Three inductive switches must tell whether a tool clamp is empty, holding or released. Design the target they read; it rides on the drawbar's tail and turns with it at up to 250 rpm.

Measure forward from the tail's guide bush. The switch centres are at 6.5 mm ("closed"), 10.5 mm ("holder") and 18.2 mm ("released"), at different angles, with their faces on a 42 mm circle. Their rated range on steel is 2 mm, and they are to work at 1 mm. The drawbar moves forward by 0 mm when empty, 4 mm with a holder and 11 mm when released. Wanted: closed alone, closed with holder, released alone.

The tail is 14.95 mm in diameter. At 0 mm of travel it has two flats, 13 mm across, from 7.5 to 19.5 mm. The chamber is 48 mm in diameter. The target's place must be adjustable at assembly. Yearly need: 300.

The switches need a steel edge that arrives and leaves at the right travel, at any angle of the spindle, so the target is a plain round disc. Free-cutting steel turns quickly and is magnetic; blackening is enough in a closed chamber.

The disc is 40 mm across, 1 mm from the switch faces, and 6 mm wide. Set from 1.5 to 7.5 mm ahead of the bush, it covers only "closed" when empty. After 4 mm it spans 5.5 to 11.5 and covers "closed" and "holder". After 11 mm it spans 12.5 to 18.5 and covers only "released", with just 0.3 mm in hand, so it has to be set with care.

A 26 mm hub, 12 mm long, reaches forward over the flats. One M5 set screw in it presses on a flat, which stops the cam turning, lets it slide for setting and keeps burrs off the round tail.

The part in build123d (millimetres):

```python
"""Switch cam. z = 0 is the hub's front face, 19.5 mm ahead of the bush when the clamp is empty; z points back, toward the bush."""

import math
from collections import namedtuple
from dataclasses import dataclass
from build123d import *

Thread = namedtuple("Thread", "name d pitch core clear")
M5 = Thread("M5", 5, 0.8, 4.2, 5.5)
carbide_point = 140
run_out = 2  # pitches drilled below a blind thread


@dataclass(frozen=True)
class Holes:
    """Like holes. Each place lies at a mouth, with its z out of the metal; with a thread, depth is the thread's."""
    places: list
    d: float
    depth: float
    thread: Thread = None
    sink: tuple = None
    through: bool = False
    reamed: bool = False
    point: float = carbide_point

    @property
    def drilled(self):
        return self.depth + (0 if self.through else run_out * self.thread.pitch if self.thread else 0.6 * self.reamed)

    @property
    def tip(self):
        return self.d / 2 * math.tan(math.radians(90 - self.point / 2))


def tapped(places, thread, depth, **more):
    return Holes(places, thread.core, depth, thread, **more)


def polar(d, angle, z=0):
    return Vector(d / 2 * math.cos(math.radians(angle)), d / 2 * math.sin(math.radians(angle)), z)


def facing(point, way):
    return Location(Plane(origin=point, z_dir=way))


def radial(d, angles, z):
    return [facing(polar(d, a, z), polar(2, a)) for a in angles]


def steps(*lands):
    """A stepped outline from lands (diameter, from z, to z, chamfer in front, chamfer behind), front to rear."""
    return [point for d, z0, z1, c0, c1 in lands for point in ((d, z0, c0), (d, z1, c1))]


def chamfered(outside, inside):
    """The corners (diameter, z) of a turned piece's half section, with its chamfers cut."""
    ring, corners = outside + inside[::-1], []
    for before, (d, z, c), after in zip([ring[-1], *ring], ring, [*ring[1:], ring[0]]):
        for other in (before, after) if c else ():
            part = c / math.hypot((other[0] - d) / 2, other[1] - z)
            corners.append((d + (other[0] - d) * part, z + (other[1] - z) * part))
        if not c and (d, z) not in corners:
            corners.append((d, z))
    return corners


def half_section(outside, inside):
    with BuildSketch(Plane.XZ) as section:
        Polygon(*[(d / 2, z) for d, z in chamfered(outside, inside)][::-1], align=None)
    return section.sketch


def drill(*patterns):
    for holes in patterns:
        lands = [holes.sink] if holes.sink else []
        lands += [(holes.thread.d, holes.depth)] if holes.thread else []
        lands += [(holes.d, holes.drilled)] if not (holes.thread and holes.through) else []
        tops = [0, *(depth for _, depth in lands)]
        wall = steps(*[(d, -depth, -top, 0, 0) for (d, depth), top in zip(lands, tops)][::-1])
        tool = Solid.revolve(half_section(wall, steps((0, -holes.drilled - (0 if holes.through else holes.tip), 0, 0, 0))).face(), 360, Axis.Z)
        with Locations(*holes.places):
            add(tool, mode=Mode.SUBTRACT)


bush_bore = 15
cam_l = 18
tail_flats_l = 12
cam_d, cam_w, cam_hub_d = 40, 6, 26
cam_outside = steps((cam_hub_d, 0, cam_l - cam_w, 0.5, 0), (cam_d, cam_l - cam_w, cam_l, 0.3, 0.3))
cam_inside = steps((bush_bore, 0, cam_l, 0.4, 0.4))
cam_tap = tapped(radial(cam_hub_d, [0], tail_flats_l / 2), M5, (cam_hub_d - bush_bore) / 2 + 0.5, through=True)

with BuildPart() as cam:
    revolve(half_section(cam_outside, cam_inside), Axis.Z)
    drill(cam_tap)

result = cam.part
```
